At the end of a boat's stern boom an underwater drone's tether, which comes from the deck above the boom, turns straight down. The part holds the sheave there and guides the tether out.

From the point where the tether drops (Y aft, Z up):
- Boom: 30 × 30 × 2 mm tube, falling 5° aft. It ends at Y −58, Z 24, with 5.5 mm cross holes 11 and 31 mm from its end.
- Sheave: 54 mm across, 14 mm wide, on a 6 mm axle at Y −24, Z 24, with magnets in its port face, 14 mm from its axis.
- Tether: 4 mm, reaches the sheave's top falling 16° aft and swings up to 13° to either side, bent no tighter than 20 mm, may go slack, and has plugs that can't pass a closed eye. A separate gate closes the outlet's aft half, by two M4 bolts at X ±22, Z −17 and two 8 mm spigots.
- Two 6 mm sensors: one for the sheave's magnets, one for a magnet on the arriving drone.
- A snatch of 160 N downward, and the drone may pull in any direction.
- Silt and salt water. Twenty a year, no mould.

A flared mouth, two cheeks, a plug and sensor seats in one piece call for printing at 20 a year. PA12 doesn't corrode, and tumbling makes it smooth for the tether.

The outlet is a 7 mm throat that opens into a trumpet of 24 mm radius, so the tether never bends tighter, whichever way the drone pulls. Only the forward half is here. The tether is laid in from aft, and the gate closes it. One spigot recess is a slot, 0.4 mm longer each way, which takes up the prints' scatter.

The sheave drops in from above. Its slot leaves 1.5 mm at each side and 2 mm at the rim and is open below, so silt falls through. Two small bosses guide the sheave with 0.3 mm of play at each side. A second cross hole above takes a guard screw that keeps a slack tether in the groove.

A 25.6 mm square plug, 42 mm long, enters the boom. The two cheeks behind it, each 6.5 × 30 mm, see 160 × 50 / 1,950 = 4 MPa.

The part in CadQuery (millimetres):

```python
"""Hawse. The sheave turns the tether down into the throat. Its slot is open above and below, so that water and silt run off down the trumpet's back"""

import math
import cadquery as cq

SIDES = (1, -1)  # port, starboard
CLEAR = {3: 3.4, 4: 4.5, 5: 5.5, 6: 6.6}
TUBE_WALL = 2
TETHER_D = 4
THROAT_D, THROAT_TOP, TRUMPET_R = 7, 2, 24
GATE_BOLTS, GATE_GRIP, GATE_SPIGOT = [(s * 22, -17) for s in SIDES], (8, 6), (8, 2)  # the trumpet's aft half is a gate, which comes off to take the tether
GATE_FLOAT = 0.4  # each way, in the slot for its starboard spigot
SHEAVE_D = 54
SHEAVE_ROOT = 22
SHEAVE_W = 14
SHEAVE_PLAY, SHEAVE_BOSS, SIDE_GAP, RIM_GAP = 0.3, 12, 1.5, 2  # it is guided by two small bosses; elsewhere grit falls through
SHEAVE_R = SHEAVE_ROOT + TETHER_D / 2
SHEAVE_AT = (-SHEAVE_R, 24)  # from the throat
AXLE_D = 6
AXLE_BORE = 6.1
MAGNET_R = 14
HALL_D, HALL_L, DOCK_AT, DOCK_TURN = 6, 20, (8.5, -9), -45  # the dock sensor's face, from the throat
BOOM, BOOM_SLOPE, BOOM_SEAT, BOOM_PLUG, BOOM_BOLTS = 30, 5, -58, 42, (11, 31)


def along(at, way, x=None):
    """A place whose Z points that way."""
    return cq.Plane(origin=at, xDir=x, normal=way)


def polar(radius, degrees):
    return radius * math.cos(math.radians(degrees)), radius * math.sin(math.radians(degrees))


BOOM_END = along((0, BOOM_SEAT, SHEAVE_AT[1]), (0, *polar(1, 180 - BOOM_SLOPE)), (1, 0, 0))  # from the throat; Z points forward along the boom, and Y up
GUARD_AT = tuple(a + b for a, b in zip(SHEAVE_AT, polar((SHEAVE_D + AXLE_D) / 2 + SIDE_GAP, 55)))  # a shoulder screw like the axle keeps a slack tether in the groove
HALL_SEATS = [
    along((SHEAVE_W / 2 + SIDE_GAP, SHEAVE_AT[0] - MAGNET_R, SHEAVE_AT[1]), (1, 0, 0)),
    along((*polar(DOCK_AT[0], DOCK_TURN), DOCK_AT[1]), (*polar(1, DOCK_TURN), 0)),
]


def half_trumpet(side):
    """The aft (1) or forward (-1) half of the throat and its R24 mouth, which lets the tether leave in any direction."""
    mouth = THROAT_D / 2 + TRUMPET_R
    top, rim, skirt = mouth - math.sqrt(TRUMPET_R**2 - THROAT_TOP**2), mouth + 4.5, 6 - TRUMPET_R
    x, z = polar(TRUMPET_R, 225)
    return (
        cq.Workplane("XZ")
        .moveTo(top, THROAT_TOP)
        .lineTo(rim + skirt - THROAT_TOP, THROAT_TOP)
        .lineTo(rim, skirt)
        .lineTo(rim, 4 - TRUMPET_R)
        .tangentArcPoint((rim - 4, -TRUMPET_R), relative=False)
        .lineTo(mouth, -TRUMPET_R)
        .threePointArc((mouth + x, z), (top, THROAT_TOP))
        .close()
        .revolve(180, (0, 0, 0), (0, side, 0))
    )


LOCK_NUTS = {4: (7, 3.2, 5), 5: (8, 4.7, 6.2), 6: (10, 5.2, 7)}

plug, inner, root = BOOM - 2 * TUBE_WALL - 0.4, SHEAVE_W / 2 + SIDE_GAP, -8
recess, recess_depth = GATE_SPIGOT[0] + 0.2, GATE_SPIGOT[1] + 0.3

# the cheeks
hawse = (
    cq.Workplane("YZ")
    .pushPoints([SHEAVE_AT])
    .circle(SHEAVE_D / 2 + 3)
    .extrude(BOOM / 2, both=True)
    .union(cq.Workplane("YZ").pushPoints([GUARD_AT]).circle(7).extrude(BOOM / 2, both=True))
    .union(
        cq.Workplane("YZ")
        .polyline([(SHEAVE_AT[0], root + 3), (SHEAVE_AT[0] + 6, root), (0, root), (0, SHEAVE_AT[1]), SHEAVE_AT])
        .close()
        .extrude(BOOM / 2, both=True)
    )
    .cut(cq.Workplane("XY").box(2 * inner, 8 * BOOM, 8 * BOOM))
)
hawse = hawse.union(half_trumpet(-1))

hawse = hawse.union(cq.Workplane(BOOM_END).rect(BOOM, BOOM).extrude(-14))
hawse = hawse.union(cq.Workplane(BOOM_END).rect(plug, plug).extrude(BOOM_PLUG).faces("<Y").edges().chamfer(1))

for seat in HALL_SEATS:
    hawse = hawse.union(cq.Workplane(seat).circle(HALL_D / 2 + 2.5).extrude(HALL_L - 4))
    hawse = hawse.cut(cq.Workplane(seat).circle(HALL_D / 2 + 0.1).extrude(2 * HALL_L))

# the sheave drops in from above
slot_w = SHEAVE_D + 2 * RIM_GAP
hawse = hawse.cut(
    cq.Workplane("YZ")
    .pushPoints([(SHEAVE_AT[0], SHEAVE_AT[1] + BOOM)])
    .slot2D(2 * BOOM + slot_w, slot_w, 90)
    .extrude(inner, both=True)
)
for s in SIDES:
    hawse = hawse.union(
        cq.Workplane(
            obj=cq.Solid.makeCone(
                SHEAVE_BOSS / 2 + 1,
                SHEAVE_BOSS / 2,
                SIDE_GAP - SHEAVE_PLAY,
                cq.Vector(s * inner, *SHEAVE_AT),
                cq.Vector(-s, 0, 0),
            )
        )
    )

hawse = hawse.cut(cq.Workplane("YZ").pushPoints([SHEAVE_AT, GUARD_AT]).circle(AXLE_BORE / 2).extrude(BOOM, both=True))
boom_bolts = [BOOM_END.toWorldCoords((0, 0, z)).toTuple()[1:] for z in BOOM_BOLTS]
hawse = hawse.cut(cq.Workplane("YZ").pushPoints(boom_bolts).circle(CLEAR[5] / 2).extrude(BOOM, both=True))
hawse = hawse.cut(cq.Workplane(BOOM_END).circle(8).extrude(BOOM_PLUG))

parting = cq.Workplane("XZ")
hawse = hawse.cut(parting.pushPoints(GATE_BOLTS).circle(CLEAR[4] / 2).extrude(GATE_GRIP[1]))
hawse = hawse.cut(parting.pushPoints(GATE_BOLTS[:1]).circle(recess / 2).extrude(recess_depth))
# the port spigot locates the gate, and this one only keeps it from turning
hawse = hawse.cut(parting.pushPoints(GATE_BOLTS[1:]).slot2D(2 * GATE_FLOAT + recess, recess).extrude(recess_depth))
# pockets that hold the nuts
hawse = hawse.cut(
    cq.Workplane("XZ")
    .workplane(offset=GATE_GRIP[1])
    .pushPoints(GATE_BOLTS)
    .polygon(6, (LOCK_NUTS[4][0] + 0.2) / math.cos(math.radians(30)))
    .extrude(TRUMPET_R)
)

result = hawse
```
